Job: carry the two front motors of a racing quadcopter across under its body, and come off as a spare. Datum: midway between all four rotors, x across, y toward the nose.

- Motors at (±88, 81.5): a 9.9 mm pilot 1 mm deep, and M3 screws on the diagonals at radii 8 and 9.5 mm, with 3.2 mm of thread to be used. The leads rise 9.3 mm inboard of the motor's axis.
- Body: a flat belly 38 mm wide, M3 screws at (±9, 61.5) and (±9, 80.5), 3 mm dowels at (0, 60.5) and (0, 82).
- Two keyed plugs, 11.5 x 5.2 mm, are fixed at (±6.4, 73.2). Each comes ready soldered to its motor and must pass the arm from above.
- A cover below takes M3 screws at (0, 65.5) and (±98.3, 81.5).

Each motor lifts 9 N. A blow of 100 N at one, up or down, must leave no bend. Boards inside the body, from y 32 to 68, need guarding from stones. 2,000 a year.

The blow decides the material. The weakest section is at the body screws, where holes, screw seats and a plug window leave the front 31 mm of the 3.5 mm plate a modulus of about 30 mm³. The tongue behind lies off the arm's line and is not counted. 100 N x 79 mm makes some 265 MPa there. 7075-T6 yields near 480 MPa; softer 6061 would have little left.

The plate is routed from sheet with 0.6 mm chamfers. Weight comes out from below. A channel along each arm leaves two full-depth rails and a 0.8 mm skin, and its rails thin toward the motor as the bending falls. Under the motor a recess leaves 1.8 mm, so M3 x 5 screws reach 3.2 mm into the motor.

The motor's pilot hole opens into a slot 5.8 mm wide. This keyhole passes the 5.2 mm plug, so nobody solders on the arm, and the leads rise through it. A tongue runs back under the boards to y 31, as a skid and a guard against stones. It is solid at 3.5 mm: a window of 31 x 21 mm in its middle would save some 6 g, but bare about half of the boards' area.

The model, in FreeCAD:

```python
"""Front arm."""

import math
import FreeCAD as App
import Part
from FreeCAD import Vector

MOTOR_X, MOTOR_Y = 88, 81.5
ARM_T = 3.5
M3_CLEAR = 3.3
WINDOW_R = 1.6
ARM_EDGE = [(14, 57, 20), (68.5, 67.7, 4), (75, 65, 6), (101.5, 66.5, 7), (106.5, 79, 22), (100, 95.3, 7), (77, 95.8, 7), (69.5, 87.2, 5), (20.5, 83, 6), (14, 86, 6)]
TONGUE = [(13, 31, 6), (19, 37, 6), (19, 58, 1.6)]  # the front arm's skid under the stack, solid to keep stones off the boards
ARM_CHAMFER = 0.6
ARM_CHANNEL, ARM_SKIN = [(18, 66.6, 3), (74, 72.4, 3), (74, 83.6, 3), (18, 74.2, 3)], 0.8
PAD_RECESS, PAD_WEB = [(67, 73.5, 2), (79, 67.4, 5), (100.3, 68.4, 5), (104, 78.7, 1.6), (95.5, 78.7, 2.6), (95.5, 84.3, 2.6), (102.4, 84.3, 1.6), (98.7, 93.4, 5), (78.5, 93.8, 5), (67, 80.5, 2)], 1.8
ARM_SCREW_X, ARM_SCREW_YS, ARM_SEAT_H = 9, (61.5, 80.5), 1
DOWEL_D = 3
DOWEL_YS = (60.5, 82)
MOTOR_CROSS = (16, 19)  # M3 cross of 22xx motors
PILOT_D = 10
LEAD_SLOT_W = 5.8
LEAD_SLOT_R = 12.5
HEAD_WELL_D = 6.2
COVER_SCREW_Y = 65.5
COVER_SCREW_R = 10.3
PLUG_X, PLUG_Y = 6.4, 73.2
PLUG_L = 11.5
PLUG_W = 5.2
PLUG_RS = (1.5, 2.5)
PLUG_PLAY = 0.1
PRESS = 0.02


def polar(r, angle):
    return r * math.cos(math.radians(angle)), r * math.sin(math.radians(angle))


def outline(corners):
    """Corners as (u, v, radius), anticlockwise."""
    points = [Vector(u, v, 0) for u, v, r in corners]
    arcs = []
    for i, (u, v, r) in enumerate(corners):
        corner = points[i]
        back = (points[i - 1] - corner).normalize()
        ahead = (points[(i + 1) % len(points)] - corner).normalize()
        half = back.getAngle(ahead) / 2
        inward = (back + ahead).normalize()
        reach = r / math.tan(half)
        arcs.append((corner + back * reach, corner + inward * (r / math.sin(half) - r), corner + ahead * reach))
    edges = []
    for i, (start, middle, end) in enumerate(arcs):
        edges.append(Part.LineSegment(arcs[i - 1][2], start).toShape())
        edges.append(Part.Arc(start, middle, end).toShape())
    return Part.Face(Part.Wire(edges))


def mirrored(corners):
    return [(-u, v, r) for u, v, r in reversed(corners)]


def symmetric(half):
    """An outline from its right half."""
    return outline(half + mirrored(half))


ARM_SCREWS = [(s * ARM_SCREW_X, y) for y in ARM_SCREW_YS for s in (1, -1)]
MOTOR_HOLES = [polar(MOTOR_CROSS[k % 2] / 2, 45 + 90 * k) for k in range(4)]
PAD_SCREWS = [(side * (MOTOR_X + x), MOTOR_Y + y) for side in (1, -1) for x, y in MOTOR_HOLES]
LEAD_SLOTS = [(side * (MOTOR_X - LEAD_SLOT_R / 2), MOTOR_Y) for side in (1, -1)]
COVER_SCREWS = [(0, COVER_SCREW_Y)] + [(side * (MOTOR_X + COVER_SCREW_R), MOTOR_Y) for side in (1, -1)]


def arm_outline(tongue=False):
    return symmetric(TONGUE + ARM_EDGE[1:] if tongue else ARM_EDGE)


def plug_section(grow=0, at=(0, 0)):
    """Outline of an MR30 housing, its round end away from the aircraft's middle."""
    x, y, (square, key) = PLUG_L / 2 + grow, PLUG_W / 2 + grow, (r + grow for r in PLUG_RS)
    left, right = (square, key) if at[0] >= 0 else (key, square)
    return outline([(at[0] + u, at[1] + v, r) for u, v, r in ((-x, -y, left), (x, -y, right), (x, y, right), (-x, y, left))])


def cylinders(radius, height, places):
    return [Part.makeCylinder(radius, height, Vector(x, y, 0)) for x, y in places]


tongue = True

plate = arm_outline(tongue).extrude(Vector(0, 0, ARM_T))
plate = plate.makeChamfer(ARM_CHAMFER, [e for e in plate.Edges if e.BoundBox.ZLength < 0.01])

# pockets, and the seats of the screws that hold the arm
for corners, left in ((ARM_CHANNEL, ARM_SKIN), (PAD_RECESS, PAD_WEB)):
    for side in (corners, mirrored(corners)):
        plate = plate.cut(outline(side).extrude(Vector(0, 0, ARM_T - left)))
plate = plate.cut(cylinders(HEAD_WELL_D / 2, ARM_SEAT_H, ARM_SCREWS)).removeSplitter()

# holes and windows
holes = cylinders(M3_CLEAR / 2, ARM_T, ARM_SCREWS + PAD_SCREWS)
holes += cylinders(3 / 2, ARM_T, COVER_SCREWS)
holes += cylinders((DOWEL_D - PRESS) / 2, ARM_T, [(0, y) for y in DOWEL_YS])
holes += cylinders(PILOT_D / 2, ARM_T, [(MOTOR_X, MOTOR_Y), (-MOTOR_X, MOTOR_Y)])
windows = []
for x, y in LEAD_SLOTS:
    u, v = LEAD_SLOT_R / 2, LEAD_SLOT_W / 2
    windows.append(outline([(x - u, y - v, WINDOW_R), (x + u, y - v, WINDOW_R), (x + u, y + v, WINDOW_R), (x - u, y + v, WINDOW_R)]))
for side in (1, -1):
    windows.append(plug_section(PLUG_PLAY, (side * PLUG_X, PLUG_Y)))
holes += [window.extrude(Vector(0, 0, ARM_T)) for window in windows]
for hole in holes:
    plate = plate.cut(hole)

result = plate.removeSplitter()
Part.show(result)
```
